- Covers the outlet of a ducted underwater thruster, so that no 12 mm finger reaches the propeller.
- Datum: duct axis at the outlet end, heights towards the inlet.
- Duct outside: 91 mm diameter up to 28 mm, widening to 97 mm at 37 mm, then straight to the inlet end at 54 mm.
- A fixed tail cone stands 23 mm out of the outlet.
- The duct's mounting pad takes up one side, about 30 mm wide, from 9 to 50 mm high, its face 50 mm from the axis; keep clear of it.
- A separate inlet guard has two ears, their undersides at 52 mm. Each has a 3.2 mm hole, 53.5 mm from the axis, at right angles to the pad. The two guards must hold each other on the duct, which has no holes for them.
- The jet gives 36 N of thrust and should be obstructed as little as possible.
- Salt water, weed, knocks against the dock.
- 160 a year.

The guard is a dished web of thin rings and spokes with two long arms. Filament printing would need supports under every ring. A mould would need its cost spread over 160 pieces a year. Sintered PA12 needs neither, and is tough enough for knocks.

The web bulges 29 mm beyond the duct to clear the tail cone. Its rings are 2 mm wide with openings of 7 mm or less between them, seen along the axis, crossed by twelve 2.6 mm spokes. Only the innermost ring is 4 mm wide, round a 9 mm hole. A finger stays out, yet about 70% of the ring between radii 20 and 42 mm is open to the jet.

A 3 mm rim closes round the end of the duct and centres the guard. Two arms, tapering towards the inlet, follow the duct with 0.2 mm of play and end in ears under those of the inlet guard. Each ear has a 2.3 mm pilot hole, 10 mm deep, for a thread-forming screw. The screws draw both guards against the duct from its two ends. Arms that reached 52 mm would meet the other ears just as the guards touch the duct, and if they came out slightly long, they would leave the guards loose. The arms therefore end at 51 mm, which leaves 1 mm between the ears. Sintering can put each guard about 0.3 mm out, 0.6 mm together, so about 0.4 mm is still left for the screws to draw on.

CAD program (CadQuery, mm):

```python
"""Outlet guard. Its two tapered arms reach along the duct to the ears of the inlet guard.

z runs towards the inlet; z = 0 is the middle of the duct, 27 mm above the brief's datum at the outlet end.
"""

import cadquery as cq

PILOT = 0.8  # hole for a screw that forms its own thread, in diameters
LEAD_IN = 0.5
DUCT_L = 54
LIP_R = 48.5
SKIRT_R = 45.5
GUARD_R, GUARD_T, SPOKES, SPOKE_W, EAR_R, EAR_SCREW_R, EAR_Z = 51, 3, 12, 2.6, 60, 53.5, (25, 30)
OUTLET_ROWS, OUTLET_TIP_Z = [(8.5, 15), (17, 24), (26, 33), (35, 42)], -56
EAR_GAP = 1  # between the ears of the two guards, for the screws to draw on


def pilot(body, screw, depth):
    """Hole in a print for a thread-forming screw, with its lead-in."""
    return body.cskHole(PILOT * screw, PILOT * screw + 2 * LEAD_IN, 90, depth)


def rounded(corners):
    """Face from corners (x, y) or (x, y, radius)."""
    sketch = cq.Sketch().polygon([c[:2] for c in [*corners, corners[0]]])
    for x, y, r in (c for c in corners if len(c) > 2):
        sketch = sketch.reset().vertices(cq.selectors.NearestToPointSelector((x, y, 0))).fillet(r)
    return sketch.reset()


def turned(corners):
    """Revolves an outline of (radius, z) corners about z."""
    return cq.Workplane("XZ").placeSketch(rounded(corners)).revolve(360, (0, 0, 0), (0, 1, 0))


def duct_outside(gap=0.0):
    """Outer line of the duct from outlet to inlet, or of the room that it needs."""
    return [(SKIRT_R + gap, -DUCT_L / 2), (SKIRT_R + gap, 1 - gap, 12), (LIP_R + gap, 10 - gap, 12), (LIP_R + gap, DUCT_L / 2)]


def grille(rows):
    """Openings between the rings and spokes of a guard, seen along its axis."""
    sketch = cq.Sketch()
    for inner, outer in rows[::-1]:
        sketch = sketch.circle(outer).circle(inner, mode="s")
    return sketch.parray(GUARD_R / 2, 180 / SPOKES, 360, SPOKES).rect(GUARD_R, SPOKE_W, mode="s").reset()


def ear(side, half):
    return [(-half, side * (SKIRT_R - 4)), (half, side * (SKIRT_R - 4)), (2, side * EAR_R), (-2, side * EAR_R)]


end, rim, ear_end = -DUCT_L / 2, SKIRT_R + 3, EAR_Z[0] - EAR_GAP

part = cq.Workplane("XY", origin=(0, 0, end - GUARD_T)).circle(rim).extrude(2 * GUARD_T)
for side in (-1, 1):
    arm = (
        cq.Workplane("XY", origin=(0, 0, end - GUARD_T))
        .polyline(ear(side, 24))
        .close()
        .workplane(offset=ear_end - end + GUARD_T)
        .polyline(ear(side, 13))
        .close()
        .loft()
    )
    part = part.union(arm)
part = part.cut(turned([(0, end), *duct_outside(0.2), (0, DUCT_L / 2)]))
part = part.cut(cq.Workplane("XY").circle(SKIRT_R - 2).extrude(DUCT_L, both=True))
part = part.union(
    turned([(4.5, OUTLET_TIP_Z), (8, OUTLET_TIP_Z), (30, OUTLET_TIP_Z + 11, 60), (SKIRT_R + 1, end - GUARD_T), (SKIRT_R - 2.5, end - 1), (29, OUTLET_TIP_Z + 13.5, 58), (4.5, OUTLET_TIP_Z + 2)])
)
part = part.cut(cq.Workplane("XY").placeSketch(grille(OUTLET_ROWS)).extrude(OUTLET_TIP_Z - 1))
ear_screws = part.copyWorkplane(cq.Workplane("XY", origin=(0, 0, ear_end))).pushPoints([(0, EAR_SCREW_R), (0, -EAR_SCREW_R)])
part = pilot(ear_screws, 2.9, 10)

result = part
```
